Two motors share one gear on the layshaft of a small rover's gearbox, and I need that gear. It gives 4:1. Each motor has a 14-tooth brass pinion, module 0.8, 20 degrees, profile shift +0.3, on a centre distance of 28.0 mm. From the shoulder on the layshaft (y = 0), the pinions' teeth run from y 4.5 to 10.5. The layshaft is 8 mm in diameter there and has a 2.5 mm cross hole at y 2.6. A bearing begins at y 11. Beside the pinions' teeth the nearest boss of the case lies 24.4 mm from the shaft's axis, but from y 10.9 on two screw bosses come within 23.0 mm of it. Each pinion delivers 0.077 N m in use, and 0.2 N m if the current limit fails and the motors stall. The gear turns at up to 4,000 rpm in a greased, closed case. Build quantity: three a year.

4:1 with 14-tooth pinions means 56 teeth, and a shift of -0.3 balances the pinions' +0.3, so the centres stay at 28.0 mm. The tip diameter is 45.9 mm, which leaves 1.4 mm to the nearest boss beside the teeth. Each tooth is cut 0.07 mm thin for backlash.

Acetal runs quietly against brass and hobs cleanly. The worst tooth load is 0.2 N m / 5.6 mm = 36 N. On a 5.3 mm face that bends the tooth root with about 21 MPa, which acetal bears.

The teeth lie from y 5 to 10.3, within the pinions' length, 0.6 mm short of the two screw bosses and 0.7 mm short of the bearing. A 16 mm hub fills the space down to the shoulder. It carries a 2.5 mm cross hole for a spring pin at y 2.6, with 4 mm of acetal on each side of the shaft. The bore is reamed to 8.02 mm so that the gear runs true.

The part in build123d (millimetres):

```python
"""Spur gear. Its z is the brief's y: z = 0 is the face that meets the layshaft's shoulder."""

from functools import cache
from math import acos, cos, pi, radians, sin, tan
from build123d import *

PIN = 2.5
FIRST = dict(module=0.8, small=14, large=56, shift=0.3)
BACKLASH = 0.07
GEAR_SEAT, GEAR_HUB = 8, 16
LAY_TEETH = (-10, 0)
SPUR_TEETH = (5, 10.3)
SPUR_PIN_Y = 2.6
BOTTOM = (Align.CENTER, Align.CENTER, Align.MIN)
CUT = Mode.SUBTRACT
X = Vector(1, 0, 0)


def along(at, way, x_dir=None):
    """The place whose z axis points along way."""
    return Location(Plane(origin=at, z_dir=way, x_dir=x_dir))


def peg(d, at, way, length, mode=Mode.ADD):
    """A round boss or hole."""
    with Locations(along(at, way)):
        Cylinder(d / 2, length, align=BOTTOM, mode=mode)


def outline(points, plane=Plane.XY, corner=0, grow=0):
    """A polygon as a sketch, with rounded corners or grown all round."""
    area = sum(a[0] * b[1] - b[0] * a[1] for a, b in zip(points, [*points[1:], points[0]]))
    with BuildSketch(plane) as sketch:
        Polygon(*(points if area > 0 else points[::-1]), align=None)
        if corner:
            fillet(sketch.vertices(), corner)
        if grow:
            offset(amount=grow)
    return sketch.sketch


def turn(outer, bore=0, mode=Mode.ADD):
    """Revolves (radius, z) points about z; they close on the axis, on a plain bore, or on a list of points inside."""
    inner = bore if isinstance(bore, list) else [(bore / 2, outer[0][1]), (bore / 2, outer[-1][1])]
    revolve(outline([*outer, *inner[::-1]], Plane.XZ), Axis.Z, mode=mode)


def stepped(start, steps, edge=0.3):
    """The (radius, z) outline of a turned piece from its (diameter, end) steps, with both ends chamfered."""
    points, z = [], start
    for d, end in steps:
        points += [(d / 2, z), (d / 2, end)]
        z = end
    (r0, z0), (r1, z1) = points[0], points[-1]
    return [(r0 - edge, z0), (r0, z0 + edge), *points[1:-1], (r1, z1 - edge), (r1 - edge, z1)]


def involute(base, radius):
    angle = acos(min(base / radius, 1))
    return tan(angle) - angle


def half_tooth(module, pitch_r, shift, backlash, radius):
    """Half the angle that a 20 degree involute tooth takes at a radius."""
    base = pitch_r * cos(radians(20))
    thickness = module * (pi / 2 + 2 * shift * tan(radians(20))) - backlash
    return thickness / (2 * pitch_r) + involute(base, pitch_r) - involute(base, radius)


def tip_radius(module, teeth, shift):
    return module * (teeth / 2 + 1 + shift)


def spur_teeth(module, teeth, shift, z0, z1):
    """Cuts the gaps of a spur gear into its blank; a tooth stands on +x."""
    pitch_r, tip = module * teeth / 2, tip_radius(module, teeth, shift)
    root = tip - 2.25 * module
    radii = [root + (tip + 0.05 - root) * k / 5 for k in range(6)]
    gaps = [pi / teeth - half_tooth(module, pitch_r, shift, BACKLASH, r) for r in radii]
    flank = [(r * cos(a), r * sin(a)) for r, a in zip(radii, gaps)]
    other = [(x, -y) for x, y in flank]
    with BuildSketch() as gap:
        with BuildLine():
            Spline(*flank)
            Polyline(flank[-1], (tip + module, 0), other[-1])
            Spline(*other)
            ThreePointArc(other[0], (root, 0), flank[0])
        make_face()
    with BuildSketch(Plane.XY.offset(z0)) as ring:
        with PolarLocations(0, teeth, start_angle=180 / teeth):
            add(gap.sketch)
    extrude(ring.sketch, z1 - z0, mode=CUT)


SPUR_BLANK = stepped(LAY_TEETH[1], [(GEAR_HUB, SPUR_TEETH[0]), (2 * tip_radius(FIRST["module"], FIRST["large"], -FIRST["shift"]), SPUR_TEETH[1])], 0.2)


@cache
def make_spur_gear():
    with BuildPart() as gear:
        turn(SPUR_BLANK, GEAR_SEAT + 0.02)
        spur_teeth(FIRST["module"], FIRST["large"], -FIRST["shift"], *SPUR_TEETH)
        peg(PIN, (-GEAR_HUB / 2, 0, SPUR_PIN_Y), X, GEAR_HUB, CUT)
    return gear.part


result = make_spur_gear()
```
